This is the removable lid and load floor of a tracked carrier's hull. Positions are from the hull's centreline and a cross rib, forward negative.

- The hull is 466 mm wide outside. Its flat top edge runs from -474 to +410 mm.
- 200 kg is spread on top; separate ribs stiffen it from below.
- M5 side screws enter the walls at -375, -30 and +314 mm, 10 mm below the top edge.
- A fixed 55 mm post passes through at 155 left, -300. Above the lid it ends in a fixed 57 mm collar and a 76 mm knob, which comes off with its screw.
- Two M16 aerial stems stand at 60 left and right, -312.
- A monitor mount is screwed through it to the hull: M8 at 137 and 173 left, -208.5 and -83.5, with a 36 mm cable bore at 175 left, -146.
- Moving tracks pass 248 mm from the centreline.
- On each side a roller's 25 mm axle stands out of the wall at +32 mm. At its highest setting its top is 18.5 mm below the hull's top edge.
- It stands in hose spray. Make 60 a year.

The lid must carry load, shed spray and come off for service, so it rests on the hull and is held by side screws. The monitor mount and the post's knob also trap it, and come off first. It is laser-cut from 2 mm S235 and folded twice, which needs no special tooling.

Each long edge turns down as a 20 mm skirt that covers the joint and takes the screws. It ends 18 mm below the hull's top edge, only 0.5 mm above the roller axles at their highest, so it is folded to 20 +0/-0.5 mm. The skirts stand 2 mm off the walls, equal to the inside bend radius, so the sheet lies flat on the wall and does not ride on its bend. Overall width is 474 mm, which leaves 11 mm to each track.

The holes allow for the welded hull's errors. The post has 60 mm, the M5 screws 6.5 mm and the M8 screws 11 mm, so the monitor's screws locate in the hull and not in the lid. The cable hole is 38 mm. Aerial holes are closer, at 16.5 mm, because the aerials belong to the deck.

Both ends bow out 28 mm beyond the hull's top edge.

The model, in CadQuery:

```python
"""Deck. A flat lid with bowed ends that overhang the hull, and a skirt turned down over each wall.

+x is left, and Z is the height above the ground: the hull's top edge is at 278.
"""

import cadquery as cq

SIDES = {-1: "right", 1: "left"}
sheet_t, bend_r = 2, 2
hull_half = 233
deck_z = 280
deck_under = deck_z - sheet_t
nose_y = -474
brow_y = 410
deck_gap, deck_skirt, deck_bulge, skirt_short = bend_r, 20, 28, 4  # the deck lies flat on both walls; a slotted shim fills the gap at each screw once it is on
deck_screw_ys, deck_screw_z, deck_screw_hole = (314, -30, -375), 268, 6.5
block_x = 125
block_y = -146
boss_from_face = 50
block_holes = [(x, y) for x in (12, 48) for y in (-62.5, 62.5)]
block_deck_hole = 11  # the deck floats under the block
boss_bore = 36
post_at = (155, -300)
post_hole_d = 60
dome_x = 60
dome_y = -312
dome_thread = 16


edge, low = hull_half + deck_gap + sheet_t, deck_z - deck_skirt
flat = edge - bend_r - sheet_t

skirts = (
    cq.Workplane("XY", origin=(0, (nose_y + brow_y) / 2, low))
    .box(2 * edge, brow_y - nose_y - 2 * skirt_short, deck_skirt, centered=(True, True, False))
    .edges("|Y and >Z")
    .fillet(bend_r + sheet_t)
    .faces("<Z or <Y or >Y")
    .shell(-sheet_t)
)
lid = (
    cq.Workplane("XY", origin=(0, 0, deck_under))
    .moveTo(-flat, nose_y)
    .threePointArc((0, nose_y - deck_bulge), (flat, nose_y))
    .lineTo(flat, brow_y)
    .threePointArc((0, brow_y + deck_bulge), (-flat, brow_y))
    .close()
    .extrude(sheet_t)
)
screw_holes = (
    cq.Workplane("YZ")
    .pushPoints([(y, deck_screw_z) for y in deck_screw_ys])
    .circle(deck_screw_hole / 2)
    .extrude(edge, both=True)
)
deck = (
    skirts.union(lid)
    .copyWorkplane(cq.Workplane("XY", origin=(0, 0, deck_z)))
    .pushPoints([post_at])
    .hole(post_hole_d)
    .pushPoints([(s * dome_x, dome_y) for s in SIDES])
    .hole(dome_thread + 0.5)
    .pushPoints([(block_x + x, block_y + y) for x, y in block_holes])
    .hole(block_deck_hole)
    .pushPoints([(block_x + boss_from_face, block_y)])
    .hole(boss_bore + 2)
    .cut(screw_holes)
)

result = deck
```
